- Joins a toy's letter drum to the two ball wheels outside it, so that all three turn together.
- Datum: the drum's middle, outward both ways; both ends are alike.
- The drum comes as two moulded ABS halves, pushed on from the two ends. Their hubs meet the axle's middle at 1 mm and are to be gripped in their 6.3 mm bore, which runs from 18 to 26.8 mm.
- Acetal bushes with a 6 mm bore lie from 27.5 to 35 mm and can shift 0.7 mm.
- Each wheel has a hexagonal socket, 5 mm across flats, from 35.7 to 54 mm. The socket's mouth is a cone, 7.3 mm wide at 35.7 mm and 2.2 mm deep, which also clears the end of a round journal. Its 2 mm end wall has a 2.9 mm hole for an M2.5 x 6 screw.
- Load: 111 N on the drum, over 62.5 mm between the bushes' middles.
- Indoors, with drool; 200,000 a year.

Everything slides on from the ends, so the axle must get thinner in steps from its middle. That suits cold heading from wire, which wastes almost nothing at this volume. The steel is C10C, nickel-plated.

A collar, 9.6 mm across and 2 mm wide, is the stop for both drum halves. Beside it the seats are 6.35 mm before knurling; the rolled crests then cut into the 6.3 mm hubs and carry the torque. The journals are 5.7 mm, which leaves 0.3 mm in the bushes. The last 18 mm at each end is a hexagon of 4.85 mm across flats, whose corners are smaller than the journal, so the bush passes over it.

With 111 N in the middle, the bending moment is 111 x 62.5 / 4 = 1,730 N·mm, or 69 MPa. The ends are tapped 5 mm deep; the screw reaches in 4 mm.

CAD program (CadQuery, mm):

```python
"""Axle."""

from math import cos, radians
import cadquery as cq

DRUM_BORE, BUSH_BORE, DISH_HEX, KNURL, RUNNING, SLIDING = 6.3, 6, 5, 0.05, 0.3, 0.15
AXLE_STEPS, AXLE_COLLAR, AXLE_THREAD, AXLE_TAPPED = (26, 36, 54), (9.6, 2), 2.5, 5


def axle_profile():
    """A collar that places the drum, a knurled seat for each half, two journals, and ends for the ball wheels."""
    (middle, _, end), (r, z) = AXLE_STEPS, (size / 2 for size in AXLE_COLLAR)
    # the knurls are drawn plain, at the size before rolling; their crests stand 0.3 larger and cut into the hubs
    a, b = (DRUM_BORE + KNURL) / 2, (BUSH_BORE - RUNNING) / 2
    half = [(r, z), (a, z), (a, middle - 0.7), (b, middle), (b, end - 1), (2.1, end), (0, end)]
    return [(r, -z) for r, z in half[::-1]] + half


_, journal, end = AXLE_STEPS
axle = cq.Workplane("XZ").polyline(axle_profile()).close().revolve(360, (0, 0, 0), (0, 1, 0))

# hexagons that turn the wheels, tapped for their screws
flats = (
    cq.Workplane("XY", origin=(0, 0, journal))
    .circle(BUSH_BORE / 2)
    .polygon(6, (DISH_HEX - SLIDING) / cos(radians(30)))
    .extrude(end - journal)
)
axle = axle.cut(flats).cut(flats.mirror("XY"))
for side in (">Z", "<Z"):
    axle = (
        axle.faces(side)
        .workplane(origin=(0, 0, 0))
        .cboreHole(AXLE_THREAD - 0.45, AXLE_THREAD, AXLE_TAPPED, depth=AXLE_TAPPED + 1)
    )

result = axle
```
